On a powered hip exoskeleton, the cables to each leg can be unplugged at the lower back. This part holds the two couplings of one leg.

Datum: the point on the flat lumbar mount under the middle of both couplings; x across, y up, z away from the wearer.

- Power coupling: 10.2 wide, 5.2 high, 26 long, its axis along y at z = 18.
- Signal coupling: 20 wide, 6 high, 22 long, its axis along y at z = 9.
- The upper half of each is glued in; the lower half must pull out by hand, with about 50 N along y.
- Two M3 threaded inserts in the mount, at x = ±13.5, y = 11. Screws are M3 x 8 with 5.5 mm heads, driven along z.
- Room across: 42 mm, centred.
- Indoors, dry. 20 a year.

The couplings are stacked, so the block is a stepped tower: 34 mm wide round the signal pair, 24 mm round the power pair, 24 high. Both pockets run straight through with 0.2 mm a side for glue. That leaves 3 mm between them and 3.2 above.

The tower is only 7 mm long and ends at the couplings' middle, y = 0. That bares 13 mm of the lower half for power and 11 for signals, and still leaves 7 mm of pocket to glue each upper half in. A tower down to y = -7 would bare only 6 and 4 mm, which is too little to pull 50 N by. On the signal coupling each of two fingertips would find only 4 x 6 mm of smooth nylon, and at a friction of 0.5 they must pinch it with 50 N, or 2 N/mm². On 11 x 6 mm the same pinch is 0.76 N/mm².

A 4 mm flange along the upper edge takes both screws. Their heads clear the tower by 1.25 mm, so a straight key reaches them. A 50 N pull on the power coupling puts 25 N across each screw. It also tips the block about its lower edge, which adds 50 x 18 / 11 / 2 = 41 N along each.

I print it in PA12 powder with the pockets upright. Twenty a year don't pay for a mould, and nylon insulates the contacts.

The model, in build123d:

```python
"""Connector block."""

from build123d import *

BLOCK = (34, 7, 24)  # from the couplings' middle up; their lower halves stay bare to be pulled
BLOCK_FLANGE = (9, 4)
BLOCK_SCREWS = 27
POWER_PAIR, SIGNAL_PAIR, POWER_PAIR_AT, SIGNAL_PAIR_AT = (10.2, 26, 5.2), (20, 22, 6), 18, 9
CLEAR = {2: 2.4, 2.5: 2.9, 3: 3.4, 4: 4.5, 5: 5.5, 6: 6.6}
UP = (Align.CENTER, Align.CENTER, Align.MIN)
UPPER = (Align.CENTER, Align.MIN, Align.MIN)
BLOCK_HOLES = [Pos(side * BLOCK_SCREWS / 2, BLOCK[1] + BLOCK_FLANGE[0] / 2 - 0.5) for side in (-1, 1)]

with BuildPart() as block:
    Box(BLOCK[0] - 10, *BLOCK[1:], align=UPPER)
    Box(*BLOCK[:2], SIGNAL_PAIR_AT + 5, align=UPPER)
    with Locations((0, BLOCK[1] + BLOCK_FLANGE[0] / 2 - 0.5)):
        Box(BLOCK[0], BLOCK_FLANGE[0] - 1, BLOCK_FLANGE[1], align=UP)
    for size, height in ((POWER_PAIR, POWER_PAIR_AT), (SIGNAL_PAIR, SIGNAL_PAIR_AT)):
        with Locations((0, 0, height)):
            Box(size[0] + 0.4, 2 * BLOCK[1], size[2] + 0.4, mode=Mode.SUBTRACT)
    with Locations(*BLOCK_HOLES):
        Hole(CLEAR[3] / 2)

result = block.part
```
